The hub joins ten copper commutator bars to a steel bush and insulates them from it and from each other. Zero is the bars' coil-side end.

- Bars: 0 to 15 mm, every 36 degrees, 0.4 mm apart, undersides at R6.4. Each has a dovetail on its back, 1.2 mm wide at the neck and 1.9 mm at the foot, which lies at R5.2.
- Bush: 7 mm across, from -1.8 to 15.5 mm.
- A bearing starts at 15.9 mm and must not be touched.
- Ahead of zero, hooks on the bars come in to R6.9.

Each bar pulls outward with 54 N at 29,000 rpm. The bars are heated briefly when wires are fused to their hooks, and the hub must not soften then. The supply is 18 V. Carbon dust from the brushes settles here. Yearly need: 200,000.

Heat from the fusing rules out a thermoplastic that softens, so the hub is phenolic, which doesn't melt. It is moulded directly between bars and bush. That fills the dovetails without play, which ten bars slid into a finished hub wouldn't do.

The dovetails' flanks overhang 0.35 mm a side over 15 mm, so 54 N presses on the phenolic with about 5 MPa. Between their feet and the bush 1.7 mm of insulation remains.

Both ends are closed, so no bar can creep along its dovetail: a 1.8 mm nose on the coil side and a 0.5 mm lip at the rear, which stops 0.4 mm short of the bearing. The nose tapers from R6.1 to R5.8 and clears the hooks.

The outside stays at R6.4, level with the bars' undersides. The gaps between bars are left open, kept clear by ribs in the mould.

The model, in CadQuery:

```python
"""Commutator hub."""

import cadquery as cq

SLOTS = 10
COMMUTATOR_D = 15
BAR_L = 15
BAR_T, SKIM, DOVETAIL_H, DOVETAIL_NECK, DOVETAIL_FOOT = 1.1, 0.15, 1.2, 1.2, 1.9
HUB_NOSE, HUB_LIP, HUB_CHAMFER = 1.8, 0.5, 0.3  # nose and lip close both ends of the dovetails
BUSH_D = 7
BAR_R, HUB_R = COMMUTATOR_D / 2, COMMUTATOR_D / 2 - BAR_T


def dovetail():
    half = [(BAR_R, DOVETAIL_NECK / 2), (HUB_R - SKIM, DOVETAIL_NECK / 2), (HUB_R - DOVETAIL_H, DOVETAIL_FOOT / 2)]
    return [*half, *[(x, -y) for x, y in reversed(half)]]


bore, c, top = BUSH_D / 2, HUB_CHAMFER, BAR_L + HUB_LIP
hub = (
    cq.Workplane("XZ")
    .polyline([(bore, -HUB_NOSE), (HUB_R - 2 * c, -HUB_NOSE), (HUB_R - c, 0), (HUB_R, 0), (HUB_R, BAR_L), (HUB_R - c, top), (bore, top)])
    .close()
    .revolve(360, (0, 0, 0), (0, 1, 0))
)
slot = cq.Workplane("XY").polyline(dovetail()).close().extrude(BAR_L).val()
slots = cq.Workplane("XY").polarArray(0, 0, 360, SLOTS).eachpoint(lambda loc: slot.moved(loc))

result = hub.cut(slots)
```
